Job: hang the landing gear's cross tube under the drone's belly. The datum is the flat face under the belly that your part bears on. The tube is 23 mm outside, runs parallel to that face with its axis 20 mm below it, and will be bonded in. Two M4 screws come down through the belly, 22 mm apart along the tube and above its axis, and reach 7.8 mm below the face. They must not touch the tube. When the aircraft lands on one side, the nearer fitting is pushed up with 1.5 kN and the farther one is pulled down with 1.1 kN. Grit, wet grass and rain come with the place. Four go on each aircraft, 600 a year.

Push, pull and two threads in a small space suit a solid block, milled from 6061 as one profile 34 mm long. The bore is 23.2 mm, which leaves 0.1 mm of glue round the tube, with a 0.5 mm lead-in at both ends.

Round the bore the block is 27 mm wide, so the thinnest wall is 1.9 mm. The 1.1 kN pull spreads over two such walls: 1,100 N / (2 × 1.9 × 34 mm²) is under 10 MPa.

Above the bore it narrows to a 12 mm web, enough for the M4 threads. Between face and bore there are 8.4 mm of thread, so the screws' 7.8 mm hold fully and stop short of the tube. The lower corners and the change to the web have 8 mm radii, which suit an ordinary cutter.

The model, in FreeCAD:

```python
"""Leg socket. The origin lies on the cross tube's axis, 20 mm below the datum face.

The tube runs along z; +y points up to that face, the underside of the doubler, a 2 mm plate on the belly.
"""

import FreeCAD as App
import Part
from FreeCAD import Vector

GLUE = 0.4  # on a diameter; half as much between machined or moulded faces
LEAD_IN = 0.5
BEAM_D = 23
LEG_SOCKET_L = 34
LEG_SOCKET_W = 27
LEG_SOCKET_WEB = 12
LEG_DROP = 22
LEG_SCREW_PITCH = 22
DOUBLER_T = 2
LEG_SOCKET_H = LEG_DROP - DOUBLER_T


def leg_socket_outline(z):
    w, web = LEG_SOCKET_W / 2, LEG_SOCKET_WEB / 2
    half = [(w, -w), (w, w - web), (web, w + 1), (web, LEG_SOCKET_H)]
    points = [Vector(x, y, z) for x, y in half + [(-x, y) for x, y in half[::-1]]]
    return Part.Face(Part.makePolygon(points + points[:1]))


part = leg_socket_outline(-LEG_SOCKET_L / 2).extrude(Vector(0, 0, LEG_SOCKET_L))
corners = [e for e in part.Edges if abs(e.CenterOfMass.z) < 0.01 and e.CenterOfMass.y < LEG_SOCKET_H - 1]
part = part.makeFillet(8, corners)

part = part.cut(
    Part.makeCylinder((BEAM_D + GLUE / 2) / 2, LEG_SOCKET_L + 2, Vector(0, 0, -LEG_SOCKET_L / 2 - 1))
)
rims = [e for e in part.Edges if isinstance(e.Curve, Part.Circle) and len(e.Vertexes) == 1]
part = part.makeChamfer(LEAD_IN, rims)

for k in (-1, 1):
    screw = Part.makeCylinder(2, LEG_SOCKET_H, Vector(0, 0, k * LEG_SCREW_PITCH / 2), Vector(0, 1, 0))  # M4
    part = part.cut(screw)

result = part
Part.show(result)
```
